This is the pad of a hand brace: the user leans on it with a palm or the chest, up to 300 N, while the crank turns beneath it. It is carried by a steel flange 49 mm across and 2.28 mm thick, whose crank-side face is the datum; three countersunk 3 × 16 mm screws come through the flange from that face, evenly spaced on an 18 mm radius. On the axis, a staked rim 17.2 mm across and a turning screw head 9 mm across stand beyond the flange, the latter reaching 14.2 mm from the datum, and nothing may touch it; the pad should be at least 60 mm wide, pleasant to bare skin, and fit for damp sheds, at 10,000 a year.

Beech, turned and painted, is warm to the hand and takes screws directly. I make it 69 mm across and 22 mm thick, with a 9.5 mm round rim running into a shallow dome, so no edge presses into the palm.

The flange lies in a 50 mm recess and ends 1 mm below the rim. The push passes through the recess floor, not the screws: 300 N over about 1,630 mm² is 0.18 MPa, which is nothing for beech.

A socket 18 mm across clears the staked rim and goes 15 mm below the datum, 0.8 mm past the screw head. That leaves 6 mm of wood in the middle. The screw pilots are 2.1 mm and 14 mm deep. The screw tips end about 3.6 mm under the dome, so they can't come through to the hand.

The model, in CadQuery:

```python
"""Head, drawn palm side down: z = 0 is the middle of the dome, and the datum, the flange's crank-side face, is at z = 21 (FLANGE_TOP)."""

from math import asin, cos, radians, sin, tan
import cadquery as cq

DRILL_POINT = 118
HEAD_D, HEAD_H, HEAD_RIM_R = 69, 22, 9.5
FLANGE_D, FLANGE_SUNK = 49, 1
FLANGE_T = 2.28  # 13 gauge sheet
FLANGE_TOP, RECESS_D = HEAD_H - FLANGE_SUNK, FLANGE_D + 1
SOCKET_D, SOCKET_FLOOR = 18, 6  # in the head
SCREW_CIRCLE_R, SCREW_ANGLES = 18, (60, 180, 300)
PILOT_D = 2.1
PILOT_DEPTH = 14


def polar(r, angle):
    return r * cos(radians(angle)), r * sin(radians(angle))


def point_length(d):
    return d / 2 / tan(radians(DRILL_POINT / 2))


def drilled(d, depth):
    """A blind hole along -z that ends in the drill's point."""
    return (
        cq.Workplane("XZ")
        .polyline([(0, 0), (0, -depth - point_length(d)), (d / 2, -depth), (d / 2, 0)])
        .close()
        .revolve(360, (0, 0), (0, 1))
    )


def head_section():
    """A round rim that runs into a shallow dome on the palm side."""
    out, rise = HEAD_D / 2 - HEAD_RIM_R, HEAD_H - 2 * HEAD_RIM_R
    between = (out**2 + rise**2) / (2 * rise)  # from the dome's centre to the rim's
    arc = asin(out / between)
    dome_r = between + HEAD_RIM_R

    def on_dome(angle):
        return dome_r * sin(angle), dome_r * (1 - cos(angle))

    return (
        cq.Workplane("XZ")
        .moveTo(0, 0)
        .threePointArc(on_dome(arc / 2), on_dome(arc))
        .threePointArc((HEAD_D / 2, HEAD_H - HEAD_RIM_R), (out, HEAD_H))
        .lineTo(0, HEAD_H)
        .close()
    )


head = head_section().revolve(360, (0, 0), (0, 1))

recess_floor = FLANGE_TOP - FLANGE_T
head = head.cut(
    cq.Workplane("XY", origin=(0, 0, recess_floor)).circle(RECESS_D / 2).extrude(HEAD_H)
)

pilot = drilled(PILOT_D, PILOT_DEPTH)
for a in SCREW_ANGLES:
    x, y = polar(SCREW_CIRCLE_R, a)
    head = head.cut(pilot.translate((x, y, recess_floor)))

head = head.cut(
    cq.Workplane("XY", origin=(0, 0, SOCKET_FLOOR)).circle(SOCKET_D / 2).extrude(HEAD_H)
)

result = head
```
